- Core of a miniature servo's housing: holds motor, position sensor and two gear pins at exact centres. 30,000 a year.
- Datum: middle of the upper joint, x along the case, z up. Lower joint at z = -8.1.
- Motor: x = 6.2, can 6 x 10, face at z = -2.4, nose 2.2 x 0.5.
- Sensor: x = -5.95, body 6 x 6 x 3 with its upright corners cut 1.2, face at -2.1, sleeve 2.4 x 0.8. Its 1.5 shaft runs up into the output gear and is that gear's lower bearing.
- Pin 1.2: x = -1.45, z = -2.6 to 7.4, lowest gear at -0.4. Pin 0.8: x = 2.75, z = -2.2 to 4.8, lowest gear at -1.15. Wheels reach 6.66 across.
- Output gear above the sensor, underside at 2.85: stop it after 0.05 down.
- Top cover: cavity 18.5 x 7.0; whatever guides it must enter before its pin holes (mouths at 4.85 and 2.85) meet the pins.
- Bottom cover: cavity 18.36 x 6.66; circuit board 11.9 x 6.4, middle at x = -3.1, top at -8.7.
- Frame opening 20 x 8.5, less 0.1 of film a side.
- 70 N across the long pin; damp air to 45 °C.

Exact centres decide the shape. It is one PA6 injection moulding, and the upper mould half forms both pin seats and the motor's pilot together, so mismatch between the halves can't shift them. The sensor's pilot lies under a narrower bore, so the lower half forms it, and mismatch does shift the output gear's lower bearing. At the mould trial, set that core pin so that the sensor's pilot comes out 4.5 mm from the long pin's seat, within 0.02 mm, measured on mouldings conditioned in room air.

- The seats are 1.16 and 0.775 mm, the motor's pilot is 2.16 mm and the sensor's 2.36 mm, all tight on their parts. The short pin's seat is held to 0.74 to 0.79 mm, because an upper limit of 0.81 mm would let it be 0.01 mm loose. At the mould trial, size its core pin to keep these limits, measured on mouldings conditioned in room air.
- The gear deck is 0.7 mm thick and sunk 1.4 mm, which makes room for the lowest wheels.
- The output's rest is a 240 degree ring. It opens toward the long pin, because the 6.66 mm wheel there passes 1.17 mm from the output axis.
- End lips 2.7 mm high press 0.03 mm a side into the top cover. The long pin engages 2.55 mm, so the lips enter before the pins.
- Posts and ribs run on 0.6 mm below the lower joint. These tongues press into the bottom cover and bear on the board.
- The body is 8.0 mm wide, or 8.2 mm with films, and passes the opening.

The model, in build123d:

```python
"""Middle case. Gear deck in a sleeve that takes motor and potentiometer from below. Origin: middle of the upper seam."""

import math
from collections import namedtuple
from build123d import *

CASE_L, CASE_W, CASE_H = 19.7, 8.2, 17.7
TAPE_T, LABEL_T = 0.05, 0.05
BODY_W = CASE_W - 2 * (LABEL_T + TAPE_T)
COVER_H, MIDDLE_H = 5.0, 8.1
TOP_H = CASE_H - COVER_H - MIDDLE_H
CORNER_R = 0.5
EDGE_R = 0.3
SEAM = 0.08
DRAFT = 0.5
WALL, ROOF = 0.6, 0.7
DECK, UNDER_DECK, GEAR_ROOM_W = -1.4, -2.1, 6.9  # the gear deck is sunk into the middle case
INNER_R, ROOT_R = 0.2, 0.12
FIT = 0.03  # play a side where a rib only guides
LIP_PRESS, PILOT_PRESS = 0.03, 0.04  # interference: a side at lips and tongues, across at the pilots of motor and potentiometer
LEAD_IN, WIDE_LEAD_IN = 0.15, 0.3  # the wide one wherever the wall has room for it
LIP_H, LIP_L, TONGUE_H = 2.7, 2.2, 0.6  # the lips take hold of the top case before either gear pin meets its hole
RIB_W, POST_W = 1.1, 0.8
LOBE_H = 7.1
FAST_BACKLASH, SLOW_BACKLASH = 0.02, 0.015  # of the first three stages and of the last two; with the bearings' play they leave the horn 1.1 degrees
TOOTH_TRADE = 0.02  # the last pinion gives this much of its teeth's thickness to the output wheel: both roots then bear 430 MPa, stalled on 6 V
Teeth = namedtuple("Teeth", "module count shift thinning addendum", defaults=[0, 1])
MOTOR_PINION, WHEEL_1 = Teeth(0.15, 10, 0.35), Teeth(0.15, 36, -0.35, FAST_BACKLASH)
PINION_3, WHEEL_4 = Teeth(0.2, 10, 0.35, SLOW_BACKLASH / 2), Teeth(0.2, 32, -0.35, SLOW_BACKLASH / 2)
PINION_4, OUTPUT_WHEEL = Teeth(0.25, 12, 0.3, SLOW_BACKLASH + TOOTH_TRADE), Teeth(0.25, 24, -0.3, -TOOTH_TRADE, 0.9)


def centres(pinion, wheel):
    return pinion.module * (pinion.count + wheel.count) / 2


OUTPUT_X = -5.95
PIN_A_X = OUTPUT_X + centres(PINION_4, OUTPUT_WHEEL)
PIN_B_X = PIN_A_X + centres(PINION_3, WHEEL_4)
MOTOR_X = PIN_B_X + centres(MOTOR_PINION, WHEEL_1)
END_PLAY = 0.06
BORE_LEAD_IN = 0.1
WHEEL_ZS = (-1.15, -0.4, 0.4, 1.35)  # undersides of the four wheels: they pass each other wherever their end play lets them float
Pin = namedtuple("Pin", "x d length foot floor ceiling roof boss_d boss_h press")
PIN_A = Pin(PIN_A_X, 1.2, 10, -2.6, WHEEL_ZS[1] - END_PLAY, 4.85, LOBE_H - ROOF, 1.9, 8.0, 0.04)
PIN_B = Pin(PIN_B_X, 0.8, 7, -2.2, WHEEL_ZS[0] - END_PLAY, 2.85, TOP_H - ROOF, 1.6, 5.6, 0.025)  # its seat, drawn 0.775, is held to 0.74 to 0.79: always tight on the pin
THRUST_WALL = 0.65
OUTPUT_Z = 2.85
OUTPUT_PLAY = 0.05
REST_BORE, REST_ANGLE = 1.9, 240
MOTOR_D, MOTOR_L, MOTOR_Z = 6.0, 10.0, -2.4
NOSE_D = 2.2
MOTOR_SEAT_D = 4.8
CRADLE = 0.1
PARTITION_H = 5.5
POT_W = 6.0
POT_SLEEVE_D = 2.4
POT_SLEEVE_H = 0.8
CLAMP_X, CLAMP_Y = 0.4, 2.65  # tongues above and the bottom cover's ledges below hold the board's edges here, and its two corners at the sensor's end
UP, DOWN = (Align.CENTER, Align.CENTER, Align.MIN), (Align.CENTER, Align.CENTER, Align.MAX)


def level(z, x=0):
    return Plane(origin=(x, 0, z))


def polar(r, degrees):
    return Vector(r, 0).rotate(Axis.Z, degrees)


def lean(height):
    """How far a drafted wall draws in over that height."""
    return height * math.tan(math.radians(DRAFT))


def plan(inset, radius, width=CASE_W):
    """The case's outline at the upper seam, drawn in all round."""
    with BuildSketch(mode=Mode.PRIVATE) as outline:
        RectangleRounded(CASE_L - 2 * inset, width - 2 * inset, radius)
    return outline.face()


def thrust_d(pin):
    return pin.d + 2 * THRUST_WALL


def sector(inner, outer, middle, angle):
    ends = (middle - angle / 2, middle, middle + angle / 2)
    near, far = ([polar(r, a) for a in ends] for r in (inner, outer))
    return Face(Wire([Edge.make_three_point_arc(*far), Edge.make_line(far[2], near[2]), Edge.make_three_point_arc(*near[::-1]), Edge.make_line(near[0], far[0])]))


def rims(part, z, d, x=0):
    """The round edges of that diameter at height z, about the upright line at x."""
    return [e for e in part.edges().filter_by(GeomType.CIRCLE) if (e.arc_center - Vector(x, 0, z)).length < 0.001 and abs(2 * e.radius - d) < 0.06]


def flats(part, z):
    return part.faces().filter_by(Plane.XY).filter_by_position(Axis.Z, z - 0.001, z + 0.001)


inset = WALL + lean(MIDDLE_H)
half_l, half_w = CASE_L / 2 - inset, BODY_W / 2 - inset
with BuildSketch() as ribs:  # corner posts, and side ribs that guide the potentiometer, hold the board and cradle the motor
    with GridLocations(2 * half_l, 2 * half_w, 2, 2):
        RectangleRounded(2 * POST_W, 2 * POST_W, INNER_R)
    for x, y in ((OUTPUT_X, POT_W / 2 + FIT), (CLAMP_X, CLAMP_Y), (MOTOR_X, MOTOR_D / 2 - CRADLE)):
        with Locations((x, half_w), (x, -half_w)):
            Rectangle(RIB_W, 2 * (half_w - y))
with BuildPart() as middle:
    extrude(plan(0, CORNER_R, BODY_W), -MIDDLE_H, taper=DRAFT)
    chamfer(flats(middle, 0).edges() + flats(middle, -MIDDLE_H).edges(), SEAM)
    extrude(level(-MIDDLE_H) * plan(inset, INNER_R, BODY_W), MIDDLE_H + UNDER_DECK, taper=DRAFT, mode=Mode.SUBTRACT)
    fillet(flats(middle, UNDER_DECK).edges(), ROOT_R)
    extrude(level(UNDER_DECK) * (ribs.sketch & plan(WALL / 2, INNER_R, BODY_W)), -UNDER_DECK - MIDDLE_H, taper=DRAFT)
    # posts and ribs run on as tongues, which press into the bottom cover and bear on the board
    extrude(flats(middle, -MIDDLE_H)[0] & level(-MIDDLE_H) * (ribs.sketch & plan(inset - LIP_PRESS, INNER_R, BODY_W)), TONGUE_H, dir=(0, 0, -1))
    # a lip round each end presses into the top case; the gear room is sunk between them
    extrude(plan(WALL - LIP_PRESS, CORNER_R), LIP_H, taper=DRAFT)
    chamfer(flats(middle, LIP_H).edges(), WIDE_LEAD_IN)
    between_lips = CASE_L - 2 * (WALL + LIP_L)
    with BuildSketch():
        Rectangle(between_lips, CASE_W)
    extrude(amount=LIP_H, taper=-DRAFT, mode=Mode.SUBTRACT)
    with BuildSketch(level(DECK)):
        RectangleRounded(between_lips - 2 * INNER_R, GEAR_ROOM_W, INNER_R)
    extrude(amount=-DECK, mode=Mode.SUBTRACT)
    extrude(level(DECK) * plan(2 * WALL + FIT, INNER_R), LIP_H - DECK, taper=-DRAFT, mode=Mode.SUBTRACT)
    # partition beside the motor, and the motor's seat
    with BuildSketch(level(UNDER_DECK, MOTOR_X - MOTOR_D / 2 + CRADLE - ROOF / 2)):
        Rectangle(ROOF, BODY_W - WALL)
    extrude(amount=-UNDER_DECK - PARTITION_H, taper=DRAFT)
    with Locations((MOTOR_X, 0, MOTOR_Z)):
        Cylinder(MOTOR_SEAT_D / 2, DECK - MOTOR_Z, align=UP)
    # bosses of the gear pins; their tops are the thrust faces
    for pin, end in ((PIN_A, PIN_A.foot - WALL), (PIN_B, MOTOR_Z)):
        with Locations((pin.x, 0, pin.floor)):
            Cylinder(thrust_d(pin) / 2, pin.floor - end, align=DOWN)
            Cylinder((pin.d - pin.press) / 2, pin.floor - pin.foot, align=DOWN, mode=Mode.SUBTRACT)
        chamfer(rims(middle, pin.floor, pin.d, pin.x), BORE_LEAD_IN)
    # the can's room, and the pilot that centres the motor by its nose
    with BuildSketch(Plane.XZ) as room:
        wall = MOTOR_X + MOTOR_D / 2 + FIT
        Polygon((MOTOR_X, MOTOR_Z), (MOTOR_X, MOTOR_Z - MOTOR_L), (wall + lean(MOTOR_L), MOTOR_Z - MOTOR_L), (wall, MOTOR_Z), align=None)
        fillet(room.vertices().group_by(Axis.Y)[-1].sort_by(Axis.X)[-1], EDGE_R)
    revolve(axis=Axis((MOTOR_X, 0, 0), (0, 0, 1)), mode=Mode.SUBTRACT)
    with Locations((MOTOR_X, 0, MOTOR_Z)):
        Cylinder((NOSE_D - PILOT_PRESS) / 2, DECK - MOTOR_Z, align=UP, mode=Mode.SUBTRACT)
    chamfer(rims(middle, MOTOR_Z, NOSE_D, MOTOR_X), LEAD_IN)
    # pilot of the potentiometer's sleeve; on it stands the rest that takes a push on the horn off the potentiometer
    pilot = POT_SLEEVE_H + FIT
    extrude(level(DECK, OUTPUT_X) * sector(REST_BORE / 2, REST_BORE / 2 + ROOF, 180, REST_ANGLE), OUTPUT_Z - OUTPUT_PLAY - DECK, taper=DRAFT)
    with Locations((OUTPUT_X, 0, UNDER_DECK)):
        Cylinder(POT_SLEEVE_D / 2 + WALL, pilot + WALL, align=UP)
        Cylinder((POT_SLEEVE_D - PILOT_PRESS) / 2, pilot, align=UP, mode=Mode.SUBTRACT)
        Cylinder(REST_BORE / 2, pilot + WALL, align=UP, mode=Mode.SUBTRACT)
    chamfer(rims(middle, UNDER_DECK, POT_SLEEVE_D, OUTPUT_X), WIDE_LEAD_IN)

result = middle.part
```
